All power and signals enter a robot's cast base through this plate, which closes the box at its rear. Positions are in mm from the middle of the box's opening, y left and z up, seen from outside.

- The opening is 200 × 198, in a face 254 × 253. The box has M6 threads at y 0 and ±112, z 0 and ±111, except in the middle.
- Power connector at (56, 10): cutout 82 × 120, M6 screws 70 × 148 apart, 1.9 kg.
- Signal connector at (−21, 25): cutout 35 × 86, M4 screws 32 × 103 apart, 0.6 kg.
- Inside, a circuit board on M3 standoffs at y −93 and −47, z ±50.
- An M6 earth screw at (−10, −84), in bare contact with the plate. The cast base gets its earth through the plate.
- Both connectors are fitted and taken off from outside, with the box closed.
- Damp, dusty room. 100 a year.

Both connectors have to come off from outside, so their screws need threads in the plate and not nuts behind it. That settles the thickness. In 4.76 mm of S235 an M6 screw finds nearly five turns and an M4 nearly seven, enough for connectors of 1.9 and 0.6 kg and the tug of their cables.

The plate is flat, so laser cutting gives the outline, both windows and all the holes in one go, and only the eight connector holes are tapped afterwards. It measures 248 × 246 mm with 10 mm corners, which stays inside the box's face and covers the opening by 24 mm all round. Eight clearance holes match the box's threads.

The standoffs and the earth screw get plain holes. The plate is painted against the damp, and the paint is masked under the earth lug, because the contact there must be bare metal. The rim that lies on the box is masked too, as paint there could part the base from its earth. Rust could do the same, so the bare rim gets a thin film of grease before the plate is screwed on.

The part in build123d (millimetres):

```python
"""Connector plate. The origin lies on the robot's vertical axis, level with the underside of the base's feet: the middle of the box's opening is at (-470, 0, 161), and outside is toward -X."""

import math
from typing import NamedTuple
from build123d import *

X = Vector(1, 0, 0)
Y = Vector(0, 1, 0)
PITCH = {3: 0.5, 4: 0.7, 5: 0.8, 6: 1, 8: 1.25, 10: 1.5, 12: 1.75, 16: 2, 20: 2.5}  # ISO 261 coarse
TAP_DRILL = {3: 2.5, 4: 3.3, 5: 4.2, 6: 5, 8: 6.8, 10: 8.5, 12: 10.2, 16: 14, 20: 17.5}
CLEARANCE = {3: 3.4, 4: 4.5, 5: 5.5, 6: 6.6, 8: 9, 10: 11, 12: 13.5, 16: 17.5, 20: 22}  # ISO 273 medium
COUNTERBORE = {6: 11, 8: 15, 10: 18, 12: 20, 16: 26, 20: 40}


def on(point, way):
    """The plane through a point that looks along way."""
    way = Vector(way)
    return Plane(point, x_dir=Y if abs(way.X) > 0.9 else X, z_dir=way)


def outline(corners, plane=Plane.XY):
    """A closed sketch through corners (u, v), or (u, v, radius) where it is rounded; a radius shrinks to what its two sides allow."""
    spots, count = [Vector(*c[:2]) for c in corners], len(corners)
    sides = [spots[(k + 1) % count] - spots[k] for k in range(count)]
    halves = [math.radians(sides[k - 1].get_angle(sides[k])) / 2 for k in range(count)]
    wish = [c[2] * math.tan(h) if len(c) > 2 else 0 for c, h in zip(corners, halves)]
    share = [min(1, sides[k].length / (wish[k] + wish[(k + 1) % count] or 1e-9)) for k in range(count)]
    setback = [wish[k] * min(share[k - 1], share[k]) for k in range(count)]
    with BuildSketch(plane) as sketch:
        with BuildLine():
            for k, (spot, side) in enumerate(zip(spots, sides)):
                way, onward = side.normalized(), (k + 1) % count
                if setback[k]:
                    before = sides[k - 1].normalized()
                    TangentArc(spot - before * setback[k], spot + way * setback[k], tangent=before)
                if side.length - setback[k] - setback[onward] > 1e-6:
                    Line(spot + way * setback[k], spots[onward] - way * setback[onward])
        make_face()
    return sketch.sketch


def oblong(u0, u1, v0, v1, radius=0):
    return [(u, v, radius) if radius else (u, v) for u, v in ((u0, v0), (u1, v0), (u1, v1), (u0, v1))]


def prism(corners, plane, height, taper=0, mode=Mode.ADD):
    """Extrudes an outline along its plane's normal, or against it if height is negative."""
    face = outline(corners, plane).face()
    way = plane.z_dir * math.copysign(1, height)
    face = face if face.normal_at().dot(way) > 0 else -face
    extrude(face, abs(height), dir=way, taper=taper, mode=mode)


def turn(profile, plane=Plane.XY, mode=Mode.ADD):
    """Revolves corners (radius, height) about the plane's normal."""
    revolve(outline(profile, Plane(plane.origin, x_dir=plane.x_dir, z_dir=-plane.y_dir)), Axis(plane.origin, plane.z_dir), mode=mode)


def window(corners, plane, depth):
    prism(corners, plane, depth, mode=Mode.SUBTRACT)


class Holes(NamedTuple):
    """Drilled holes whose mouths lie at points and open toward way; fit: reamed; sink: a counterbore (d, how far it reaches out)."""

    points: list
    way: Vector
    d: float
    depth: float
    pitch: float = 0
    through: bool = False
    fit: bool = False
    sink: tuple = None

    @property
    def drill(self):
        return (TAP_DRILL[self.d] if self.pitch == PITCH.get(self.d) else round(self.d - self.pitch, 1)) if self.pitch else self.d

    @property
    def drilled(self):
        return self.depth + (0 if self.through else 3 * self.pitch)

    def within(self, place):
        back = place.inverse()
        return self._replace(points=[(back * Pos(p)).position for p in self.points], way=(back * Pos(self.way)).position - back.position)

    def other_hand(self):
        return self._replace(points=[Vector(-p.X, p.Y, p.Z) for p in self.points], way=Vector(-self.way.X, self.way.Y, self.way.Z))

    def from_behind(self):
        return self._replace(points=[p - self.way * self.depth for p in self.points], way=-self.way)

    def threads(self):
        return [{"male": False, "d": self.d, "pitch": self.pitch, "from": p, "to": p - self.way * self.depth} for p in self.points]

    def cut(self):
        with BuildPart(mode=Mode.PRIVATE) as hole:
            steps = [(self.sink[0] / 2, self.sink[1]), (self.sink[0] / 2, 0), (self.d / 2, 0)] if self.sink else [(self.d / 2, 1)]
            steps.append((self.d / 2, -self.depth))
            if self.drilled > self.depth:
                steps += [(self.drill / 2, -self.depth), (self.drill / 2, -self.drilled)]
            turn([(0, steps[0][1]), *steps, (0, steps[-1][1])])
        add([on(p, self.way).location * hole.part.solid() for p in self.points], mode=Mode.SUBTRACT)


class Screws(NamedTuple):
    """A set of screws: their heads bear at seats and look toward way, and they clamp grip."""

    d: int
    length: int
    seats: list
    way: Vector
    grip: float

    def clear(self, sink=0, beyond=1):
        return Holes(self.seats, self.way, CLEARANCE[self.d], self.grip + beyond, through=True, sink=sink and (COUNTERBORE[self.d], sink))

    def tapped(self, through=0):
        mouths = [p - self.way * self.grip for p in self.seats]
        return Holes(mouths, self.way, self.d, through or math.ceil(self.length - self.grip + 2 * PITCH[self.d]), PITCH[self.d], bool(through))

    def below(self, depth):
        """The clearance holes of a further piece in the stack, which begins so far under the heads."""
        return Holes([p - self.way * depth for p in self.seats], self.way, CLEARANCE[self.d], self.grip - depth, through=True)

    def places(self, *frames):
        return [frame * on(p, self.way).location for frame in frames for p in self.seats]

    def washers(self, frame, thick):
        return [place * Pos(0, 0, -thick) for place in self.places(frame)]

    def nuts(self, *frames):
        return [frame * on(p - self.way * self.grip, -self.way).location for frame in frames for p in self.seats]


def machine(*features):
    for feature in features:
        feature.cut()


BOX_BACK = -470
BOX_MIDDLE = Vector(BOX_BACK, 0, 161)
PLATE_SHEET = 4.76
CONNECTOR_SCREWS = Screws(6, 16, [BOX_MIDDLE + Vector(-PLATE_SHEET, y, z) for y in (-112, 0, 112) for z in (-111, 0, 111) if y or z], -X, PLATE_SHEET)


class Plug(NamedTuple):
    """A heavy-duty connector of the B series, at a spot of the connector plate; its sizes are (across, along)."""

    spot: Vector
    cutout: tuple
    flange: tuple
    holes: tuple
    screw: int
    gland: int

    @property
    def at(self):
        return PLATE_AT + self.spot

    @property
    def screws(self):
        return Screws(self.screw, 10, [self.at + Vector(-PLUG_T, i * self.holes[0] / 2, j * self.holes[1] / 2) for i in (1, -1) for j in (1, -1)], -X, PLUG_T)

    @property
    def mouth(self):
        """Where the cable leaves the hood, downward."""
        return Vector(0, self.cutout[1] / 2 + 27, 66)


PLATE_AT = BOX_MIDDLE - X * PLATE_SHEET
PLUG_T = 5
POWER_PLUG = Plug(Vector(0, 56, 10), (82, 120), (90, 165), (70, 148), 6, 46)  # size 48B
SIGNAL_PLUG = Plug(Vector(0, -21, 25), (35, 86), (43, 113), (32, 103), 4, 34)  # size 16B
PLUGS = [POWER_PLUG, SIGNAL_PLUG]
BOARD_HOLES = [(x, y) for x in (-23, 23) for y in (-50, 50)]
STANDOFF = 10
BOARD_AT = on(BOX_MIDDLE + Vector(STANDOFF, -70, 0), X).location
STANDOFF_SCREWS = Screws(3, 8, [(BOARD_AT * Pos(x, y, -STANDOFF - PLATE_SHEET)).position for x, y in BOARD_HOLES], -X, PLATE_SHEET)
LUG_SHEET = 1
EARTH_SCREW = Screws(6, 14, [PLATE_AT + Vector(0, -10, -84)], -X, PLATE_SHEET + LUG_SHEET)
PLATE_TAPS = [plug.screws.tapped(PLATE_SHEET) for plug in PLUGS]

with BuildPart() as plate:
    prism(oblong(-124, 124, -123, 123, 10), on(PLATE_AT, X), PLATE_SHEET)
    for plug in PLUGS:
        w, h = (v / 2 for v in plug.cutout)
        window(oblong(-w, w, -h, h, 3), on(plug.at, X), PLATE_SHEET)
    machine(CONNECTOR_SCREWS.clear(), STANDOFF_SCREWS.clear(), EARTH_SCREW.clear(), *PLATE_TAPS)

result = plate.part
```
